Between a fixed 7 mm inlet and a pair of jaws, this part guides M3 screws 10 to 20 mm long with heads up to 6.5 mm, then swings aside when a 5 mm bit comes down. Taking its 2 mm hinge pin as datum, the inlet's axis runs 6.5 mm to one side and the inlet ends 2.5 mm above, level with the roof of a 9.2 mm wide pocket; lower down the part lies in an 8.8 mm wide window, whose floor is 11 mm from the pin and must hold it in line. The bit's axis crosses the inlet's at 26°, 31.3 mm below the pin, a 2.5 mm spring pushes down with 3.9 N at 3.35 mm on the pin's far side, and 27° of swing is needed for dismantling, at 400 parts a year.

The bit rubs this part on every stroke, so it is milled from stainless 420, reamed, and hardened to 52 HRC.

Its section is 8.6 x 9 mm around a 7.0 mm bore. That leaves side walls of 0.8 mm and 0.1 mm of clearance each side in the window. The top stops 0.3 mm short of the inlet and has a flared lead-in. The lower end is cut so that the ramp side reaches 24.9 mm below the pin; at 12° of swing it clears the bit by just over 0.3 mm.

Only a pad at the toe, 21.3 to 24.9 mm below the pin, rests on the window's floor. Above it the ramp is relieved by up to 0.2 mm, so contact near the pin cannot tilt the bore.

A solid lug carries the 2.1 mm pin hole. Its tail has a 3 mm wide seat for the spring, level with the pin, and meets the pocket's roof at 27°.

The part in CadQuery (millimetres):

```python
"""Swing tube."""

from math import cos, radians, sin
import cadquery as cq

PASSAGE_D = 7.0                 # for M3 screws 10 to 20 long, with heads of 6.0 to 6.5
LEAD_IN = 0.3
ROOF = 33.8                                     # of the pocket; this and all places along the feed axis, which is the inlet's, count from where the bit's axis crosses it
PIN_OUT, PIN_ALONG = 6.5, 31.3
PIN_D = 2
TUBE_W = 8.6
TUBE_H = 9
TUBE_GAP = 0.3
TUBE_TOE, TUBE_HEEL = 6.4, 4.2                  # where its ramp and its back end, along the feed axis
TUBE_RELIEF = 0.2                               # of the ramp: only a pad at the toe, far from the pin, rests on the window's floor
TUBE_PAD, TUBE_RUNOUT = 10, 20                  # where that pad ends and the full relief begins, along the feed axis
TUBE_SWING, TUBE_FLARE = 27, 60                 # just past upright, so that the part with the window can be drawn off
LUG_H, LUG_ROOT_R, LUG_PLAY = 6, 2.5, 0.1
STOP_L, STOP_T = 5, 1.5
RETURN_ARM = 3.35
RETURN_SEAT_W = 3
TUBE_TOP = ROOF - TUBE_GAP - PIN_ALONG
TUBE_RAMP, TUBE_BACK = -PIN_OUT - TUBE_H / 2, -PIN_OUT + TUBE_H / 2
STOP_H = (ROOF - PIN_ALONG - STOP_L * sin(radians(TUBE_SWING))) / cos(radians(TUBE_SWING))


def tube_outline():
    """The swing tube from the front: outward and up its bore, the pin at the origin. The lug's tail stops the swing on the pocket's roof."""
    points = [(TUBE_RAMP, TUBE_TOE - PIN_ALONG), (TUBE_BACK, TUBE_HEEL - PIN_ALONG), (TUBE_BACK, TUBE_TOP - LUG_H),
              (STOP_L, STOP_H - STOP_T), (STOP_L, STOP_H), (0, TUBE_TOP), (TUBE_RAMP + TUBE_RELIEF, TUBE_TOP),
              (TUBE_RAMP + TUBE_RELIEF, TUBE_RUNOUT - PIN_ALONG), (TUBE_RAMP, TUBE_PAD - PIN_ALONG)]
    return (
        cq.Sketch()
        .polygon(points + points[:1])
        .vertices(cq.selectors.NearestToPointSelector((TUBE_BACK, TUBE_TOP - LUG_H, 0)))
        .fillet(LUG_ROOT_R)
        .reset()
    )


hole = PIN_D + LUG_PLAY
tube = (
    cq.Workplane("XZ")
    .placeSketch(tube_outline())
    .extrude(TUBE_W / 2, both=True)
    .copyWorkplane(cq.Workplane("XY", origin=(0, 0, TUBE_TOP)))
    .pushPoints([(-PIN_OUT, 0)])
    .cskHole(PASSAGE_D, PASSAGE_D + 2 * LEAD_IN, TUBE_FLARE, depth=ROOF)
    .copyWorkplane(cq.Workplane("ZX", origin=(0, TUBE_W / 2, 0)))
    .pushPoints([(0, 0)])
    .cskHole(hole, hole + 2 * LEAD_IN, 90, depth=TUBE_W)
)

# The return spring's seat in the lug's tail, level with the pin
seat = (
    cq.Workplane("XY")
    .center(STOP_L, 0)
    .slot2D(2 * (STOP_L - RETURN_ARM) + RETURN_SEAT_W, RETURN_SEAT_W)
    .extrude(TUBE_TOP)
)

result = tube.cut(seat)
```
